A robot backs into its dock and charges through two copper bars. Your part carries the bars and insulates them.

Each bar is 94 × 20 × 10 mm and lies level. They are 38 mm apart, centre to centre. Each is held from behind by two M5 screws, 56 mm apart, with a 15 mm washer under each head. Cable lug, brass sleeve and bar are clamped metal on metal; the sleeve is 12 mm in diameter and 3 mm long. Up to 60 A flows, so the bars get warm.

The part shows through a 103 × 65 mm opening in the robot's shell. It is fixed to a steel bracket, 16 mm behind the face on which the bars lie, with two M4 screws 124 mm apart. The dock pushes against the bars. Splashes occur. We need 2,000 a year.

Warm copper lies directly on the plastic, so I choose polycarbonate, which stays stiff at higher temperatures than ABS. I take a flame-retardant grade, UL 94 V-0 at 2.5 mm, the thinnest wall: the robot charges unattended, and a loose joint at 60 A can get hot enough to set an ordinary grade alight. The shape suits a simple two-part injection mould.

It is an open box, 99 × 61 mm at the face, with 2 mm of clearance all round in the shell. The front wall is 2.8 ± 0.1 mm, thinner than the sleeves are long. Four 12.2 mm holes let the sleeves through, so that the joints that carry current needn't depend on plastic that creeps. For that, the sleeves stand 0.1 to 0.3 mm proud of the wall inside: with a 3 mm wall, one moulded only 0.1 mm too thick takes the clamping force itself, and the joint loosens as the plastic creeps. The bars have that much play, and the dock pushes them against the wall. The sides are 2.5 mm with 1 degree of draft, which leaves flat room for the washers inside.

Two ears at the back, 3 mm thick, take the M4 screws. Between the bars 18 mm of surface remain as insulation. Inner corners have 1.5 mm radii, the four between the sides 2 mm.

The part in build123d (millimetres):

```python
"""Contact block, drawn where it sits in the robot: the face on which the bars lie is at x = 354 and looks toward +x; its middle is at y = 0, z = 444.
Moulded in flame-retardant polycarbonate, UL 94 V-0 at 2.5 mm."""

import math
from build123d import *

SIDES = (-1, 1)
CUT = Mode.SUBTRACT


def facing(point, normal):
    return Plane(point, Vector(0, 0, 1).cross(Vector(normal)), normal)


def rod(plane, d, z0, z1):
    """A cylinder along a plane's z."""
    return Solid.make_cylinder(d / 2, z1 - z0, plane.offset(z0))


def oval(plane, w, h, r, z=0, at=(0, 0)):
    """A rounded rectangle above a plane, as a section to loft."""
    face = Face.make_rect(w, h)
    return plane * Pos(*at, z) * face.fillet_2d(r, face.vertices()).outer_wire()


def swell(*sections):
    return Solid.make_loft(list(sections), ruled=len(sections) == 2)


CONTACT_Z = 444
CONTACT_PITCH = 38
CONTACT_X = 354


def shifted_plane(plane, x=0, y=0, z=0):
    return Plane(plane.from_local_coords((x, y, z)), plane.x_dir, plane.z_dir)


def pad(plane, w, h, r, z0, z1, draft=2):
    """A rounded rectangle of that size at z0, growing toward z1."""
    more = abs(z1 - z0) * math.tan(math.radians(draft))
    return swell(oval(plane, w, h, r, z0), oval(plane, w + 2 * more, h + 2 * more, r + more, z1)).transform_geometry(Matrix())


CONTACT = facing((CONTACT_X, 0, CONTACT_Z), (1, 0, 0))


def bores(d, points):
    with Locations(*points):
        Circle(d / 2, mode=CUT)


def grid(pitch, at=(0, 0)):
    return [(at[0] + i * pitch[0] / 2, at[1] + k * pitch[1] / 2) for i in (SIDES if pitch[0] else [0]) for k in (SIDES if pitch[1] else [0])]


def drill(plane, d, points, deep=12):
    """Holes along a plane's z, that far to both sides."""
    add([rod(shifted_plane(plane, *p), d, -deep, deep) for p in points], mode=CUT)


CONTACT_BACK, CONTACT_FIXING, CONTACT_SCREW_PITCH = -16, 124, 56
CONTACT_WALL, CONTACT_FRONT, CONTACT_SIDE = 3, 2.8, 2.5  # ears, front, sides: the sleeves stand proud of the front, and the thinner sides leave the washers flat room
CONTACT_SLEEVE = (5.3, 12, 3)  # lug, sleeve and bar are clamped metal on metal


def contact_screws():
    return grid((CONTACT_SCREW_PITCH, CONTACT_PITCH))


def contact_form(wall):
    side = min(wall, CONTACT_SIDE)
    return pad(CONTACT.offset(-wall), 99 - 2 * side, 61 - 2 * side, 4.5 - side, 0, CONTACT_BACK + (wall - 1 if wall else 0), 1)


with BuildPart() as body:
    add(contact_form(0))
    with BuildSketch(CONTACT.offset(CONTACT_BACK)):
        RectangleRounded(CONTACT_FIXING + 14, 24, 6)
        bores(4.5, grid((CONTACT_FIXING, 0)))
    extrude(amount=CONTACT_WALL)
    add(contact_form(CONTACT_FRONT), mode=CUT)
    floor, lugs = (body.edges().filter_by(lambda e: abs((e @ 0.5).X - CONTACT_X - x) < 0.01) for x in (-CONTACT_FRONT, CONTACT_BACK + CONTACT_WALL))
    fillet(floor + lugs.sort_by_distance(CONTACT.origin)[:2], CONTACT_WALL / 2)
    drill(CONTACT, CONTACT_SLEEVE[1] + 0.2, contact_screws(), 5)

result = body.part
```
